- Removable rear cover of a cooker's tilting head; it lets cooling air out and keeps spray out.
- Datum: drum axis; u across, v up.
- The head's outside: radius 173 on top, straight sides to v = -75, cheeks of radius 140 curving in, and a straight lower edge at v = -134.
- It lies on an 18 mm wide frame with nine M4 nuts: on radius 163 at 0°, 45°, 90°, 135° and 180°, and at v = -125, u = ±50 and ±150.
- A gearmotor inside ends 2 mm short of the cover.
- Warm air of a 120 mm fan leaves here.
- The head tilts from 60° mouth up to 33° mouth down; a hand spray gun is used near it.
- Technicians remove it; staff wipe it.
- 500 a year.

The cover matches the head's outline, so no ledge holds water. It is 1.2 mm 304 stainless, punched on a turret press, because one louvre tool can then form all the vents in the same set-up as the holes.

There are 24 louvres, three across and eight high, each 60 mm long and 6 mm deep. They stand outward, since the gearmotor leaves only 2 mm inside. All open toward the lower edge, and with the mouth 33° down that edge still points downward, so spray from above runs over the hoods. Each leaves about 250 mm² open, some 6,000 mm² in all. That is less than the fan's own opening, so the airflow needs a test.

Nine 4.5 mm holes take the M4 screws. The rim and the louvres' lips are broken by 0.3 mm, because a cloth passes over them.

The part in CadQuery (millimetres):

```python
"""Back cover."""

import math
import cadquery as cq


def polar(r, angle):
    return r * math.cos(math.radians(angle)), r * math.sin(math.radians(angle))


SHEET = 1.5
SKIN = 1.2
CLEAR = {3: 3.4, 4: 4.5, 5: 5.5, 6: 6.6}
EDGE_BREAK = 0.3  # on the cut edges that a wiping hand meets
LOUVRE_L, LOUVRE_W, LOUVRE_H, LOUVRE_PITCH = 60, 10, 6, (64, 13)  # the covers' vents: hoods that open downward and shed spray
HEAD_R, CHEEK_V, CHEEK_R = 173, -75, 140
BELLY_V = -229
BACK_W, HEEL_W, HEEL_ANGLE = -231, -112, 38
HEEL_L = (HEEL_W - BACK_W + polar(SHEET, HEEL_ANGLE)[1]) / polar(1, HEEL_ANGLE)[0]
HEEL_V = BELLY_V + polar(HEEL_L, HEEL_ANGLE)[1] + polar(SHEET, HEEL_ANGLE)[0]
BACK_LOUVRES = (3, 8)
BACK_LOUVRES_V = 70
BACK_SCREWS = [polar(HEAD_R - 10, a) for a in (0, 45, 90, 135, 180)] + [(u, HEEL_V + 9) for u in (-150, -50, 50, 150)]


def head_outline(bottom):
    """The head's section: round on top, with straight sides and cheeks that curve in to the chin."""
    angle = math.degrees(math.asin((bottom - CHEEK_V) / CHEEK_R))
    end_u = HEAD_R - CHEEK_R + polar(CHEEK_R, angle)[0]
    mid_u = HEAD_R - CHEEK_R + polar(CHEEK_R, angle / 2)[0]
    mid_v = CHEEK_V + polar(CHEEK_R, angle / 2)[1]
    return (
        cq.Workplane("XY")
        .moveTo(-end_u, bottom)
        .lineTo(end_u, bottom)
        .threePointArc((mid_u, mid_v), (HEAD_R, CHEEK_V))
        .lineTo(HEAD_R, 0)
        .threePointArc((0, HEAD_R), (-HEAD_R, 0))
        .lineTo(-HEAD_R, CHEEK_V)
        .threePointArc((-mid_u, mid_v), (-end_u, bottom))
        .close()
    )


hood = (
    cq.Workplane("YZ")
    .polyline([(-LOUVRE_W / 2, 0), (-LOUVRE_W / 2, -LOUVRE_H), (LOUVRE_W / 2, 0)])
    .close()
    .extrude(LOUVRE_L / 2, both=True)
    .intersect(
        cq.Workplane("XZ")
        .polyline([
            (-LOUVRE_L / 2, 0),
            (-LOUVRE_L / 2 + LOUVRE_H, -LOUVRE_H),
            (LOUVRE_L / 2 - LOUVRE_H, -LOUVRE_H),
            (LOUVRE_L / 2, 0),
        ])
        .close()
        .extrude(LOUVRE_W, both=True)
    )
)
lipped = hood.faces("<Y").edges("not >Z").chamfer(EDGE_BREAK)

louvres = cq.Workplane("XY", origin=(0, BACK_LOUVRES_V, 0)).rarray(*LOUVRE_PITCH, *BACK_LOUVRES)
hollow = hood.translate((0, 0, SKIN))

cover = (
    head_outline(HEEL_V)
    .extrude(SKIN)
    .faces("<Z")
    .edges()
    .chamfer(EDGE_BREAK)
    .cut(cq.Workplane("XY").pushPoints(BACK_SCREWS).circle(CLEAR[4] / 2).extrude(SKIN))
    .union(louvres.eachpoint(lambda at: lipped.val().moved(at)))
    .cut(louvres.eachpoint(lambda at: hollow.val().moved(at)))
)

result = cover
```
